This wall closes the back of a laboratory instrument, where its two cables plug in. Seen from behind, positions are in mm from the base's top, midway between the rear posts.
- The posts have facing grooves, 1.9 wide and 3 deep, with their mouths 120 apart. The panel slides in from above.
- Base and deck are 106 apart. Foam tape 1 thick on the base must press the panel up against the deck.
- Behind the panel are a USB-B socket at (-51.5, 57) and a socket for a 5.5 mm barrel plug at (-51, 31).
- A flat trim strip is stuck on outside, from x = -59.8 to -39.8.
- A lift motor inside, x = ±21 and 2 to 36 high, gives off heat that must escape. Fingers stay out.
- A plug that misses its socket pushes with an estimated 35 N.
- Wiped with ethanol; 300 a year.

A flat wall with a few openings is quickest to laser-cut, and at 300 a year it needs no tool. I use 1.5 mm aluminium 5052-H32, powder-coated. With about 0.06 mm of coating on each face it is 1.62 mm thick and still slides in a 1.9 mm groove.

The panel is 125.4 mm wide, so each edge sits 2.7 mm deep in its groove. It is cut 105.3 high. That leaves 0.7 mm for the 1 mm foam, which pushes the top edge against the deck and stops rattling.

The USB opening is 13 x 14 mm. The round one is 11 mm, which leaves 2.75 mm all round the barrel plug. Between them remains a band 13.5 mm high. A missed plug bends it at 8.5 mm from the groove: 35 x 8.5/(13.5 x 1.5²/6) = 59 MPa, well under this alloy's yield of about 190.

Four slots, 44 x 3 mm, let out the motor's heat and are too narrow for a finger.

The model, in CadQuery:

```python
"""Rear panel, seen from behind.

The origin is at mid-width on the lower edge, 0.7 above the base's top; z = 0 is the inner face.
"""

import cadquery as cq

WIDTH = 170
CORNER = 25
FOOT_H, SLAB, WALL_H = 3, 8, 106
BASE_TOP = FOOT_H + SLAB
ARC_X = WIDTH / 2 - CORNER
PANEL_T = 1.5
GROOVE_DEEP = 3
FOAM_GAP = 0.7
PANEL_Z, PANEL_H, PANEL_LAP = BASE_TOP + FOAM_GAP, WALL_H - FOAM_GAP, GROOVE_DEEP - 0.3
BOARD_Z = 18
USB_V, JACK_V = 50, 24  # the sockets' places up the board


def make_panel(span):
    return cq.Workplane("XY").box(
        2 * (span + PANEL_LAP), PANEL_H, PANEL_T, centered=(True, False, False)
    )


def socket_holes():
    return (
        cq.Workplane("XY")
        .moveTo(-51.5, BOARD_Z - PANEL_Z + USB_V)
        .rect(13, 14)  # USB-B
        .extrude(PANEL_T)
        .edges("|Z")
        .fillet(1)
        .moveTo(-51, BOARD_Z - PANEL_Z + JACK_V)
        .circle(5.5)  # barrel plug 5.5 x 2.1
        .extrude(PANEL_T)
    )


vents = (
    cq.Workplane("XY")
    .center(20, 25)
    .rarray(1, 7, 1, 4)
    .slot2D(44, 3)
    .extrude(PANEL_T)
)

panel = make_panel(ARC_X).cut(socket_holes()).cut(vents)

result = panel
```
